This cross member closes the rear of a rail cart's welded deck and carries the tow hitch. Datum: its middle in length and height, 15 mm ahead of its rear face; x forward, y left, z up.

- Side rails: inner faces at y = ±435 mm, tops at z = +15, rear ends at x = −15.
- Hitch bracket: lies flat on the plane x = −15, with two M8 bolts along x at y = ±26, z = 0. It pulls rearward with up to 500 N under power, and with 1,200 N if the trolley jams on the run, when the drawbar's nylon pin shears.
- Brake bracket: joins the underside between y = 327 and 367. Braking brings 1,180 N vertically there and 50 Nm about the member's long axis.
- Two stick-on reflectors, 60 × 22 mm, go on the rear face at y = ±403.
- Outdoors, in rain and brake dust.
- 20 a year.

The hitch pull bends the member between the side rails, and the brake twists it near one end. A closed section suits both, so I use 40 × 30 × 3 mm rectangular tube in 6061, which welds to the rails. It is sawn square to 870 mm and drilled in a jig.

Under power each bolt carries 250 N, 409 mm from a rail: 102 Nm. Taking the ends as free to turn, the section left at the bolt holes has 2,810 mm³, so the stress is 36 MPa. Welded 6061 yields near 110 MPa. In a jam each bolt carries 600 N, which makes 245 Nm and 87 MPa. A 30 × 30 × 2 mm square tube would keep only 1,320 mm³ at the holes and reach 186 MPa, 76 MPa past yield. The 40 mm lie along x, from the hitch bracket's plane at x = −15 forward to x = 25. Between its bracket and the rail the brake adds up to 1,180 N × 68 mm = 80 Nm, 24 MPa on the full section, and its 50 Nm add 8 MPa of shear.

An M8 bolt would pull the 3 mm walls together. The two holes are therefore 12.2 mm through both walls, to take 12 mm crush sleeves that are welded in. I ask the designers of the sleeves and the hitch for two sleeves 40 mm long and two M8 × 55 bolts, 10 mm more than a 30 mm tube needs. The 30 mm rear face gives the reflectors a flat seat.

The part in build123d (millimetres):

```python
"""Rear member."""

from build123d import *

BIG, SMALL = 40, 30
REAR_DEEP, REAR_WALL = 40, 3  # along x; sized for the pull of a jammed trolley
SIDE_Y = 455
CROSS_LONG = 2 * SIDE_Y - BIG
SLEEVE_D = {5: 9, 6: 10, 8: 12, 10: 14}  # crush sleeves for bolts through tubes, welded in and dressed flush
SLEEVE_HOLE = {bolt: d + 0.2 for bolt, d in SLEEVE_D.items()}
HITCH_BOLT_Y = 26
X = (1, 0, 0)
Y = (0, 1, 0)
SIDES = (-1, 1)


def about(middle, size):
    return middle - size / 2, middle + size / 2


def outline(*points):
    """A closed outline; a third number rounds that corner."""
    with BuildSketch(mode=Mode.PRIVATE) as shape:
        Polygon(*[p[:2] for p in points], align=None)
        for p in points:
            if len(p) > 2 and p[2]:
                fillet(shape.vertices().sort_by_distance((*p[:2], 0))[0], p[2])
    return shape.sketch


def panel(u, v, r=0):
    """A rectangle between two pairs of coordinates."""
    return outline((u[0], v[0], r), (u[1], v[0], r), (u[1], v[1], r), (u[0], v[1], r))


def along_x(sketch, span, mode=Mode.ADD):
    """Extrudes a sketch in (y, z)."""
    extrude(Plane.YZ.offset(span[0]) * sketch, span[1] - span[0], dir=X, mode=mode)


def along_y(sketch, span, mode=Mode.ADD):
    """Extrudes a sketch in (x, z)."""
    extrude(Plane.XZ.offset(-span[0]) * sketch, span[1] - span[0], dir=Y, mode=mode)


def rods(points, way, d, long, mode=Mode.ADD):
    with Locations([Plane(p, z_dir=way) for p in points]):
        Cylinder(d / 2, long, align=(Align.CENTER, Align.CENTER, Align.MIN), mode=mode)


def holes(points, way, d, deep):
    rods(points, way, d, deep, Mode.SUBTRACT)


def through(points, way, d, long):
    """Holes of that length, centred on the points."""
    holes([Vector(p) - Vector(way) * long / 2 for p in points], way, d, long)


def box_tube(wide, high, wall, long, along=along_x):
    """Rectangular tube, centred, along x or y."""
    along(panel(about(0, wide), about(0, high)), about(0, long))
    along(panel(about(0, wide - 2 * wall), about(0, high - 2 * wall)), about(0, long), Mode.SUBTRACT)


with BuildPart() as member:
    box_tube(REAR_DEEP, SMALL, REAR_WALL, CROSS_LONG, along_y)
    through([(0, s * HITCH_BOLT_Y, 0) for s in SIDES], X, SLEEVE_HOLE[8], REAR_DEEP)

result = Pos((REAR_DEEP - SMALL) / 2, 0, 0) * member.part  # the rear face lies at x = -15
```
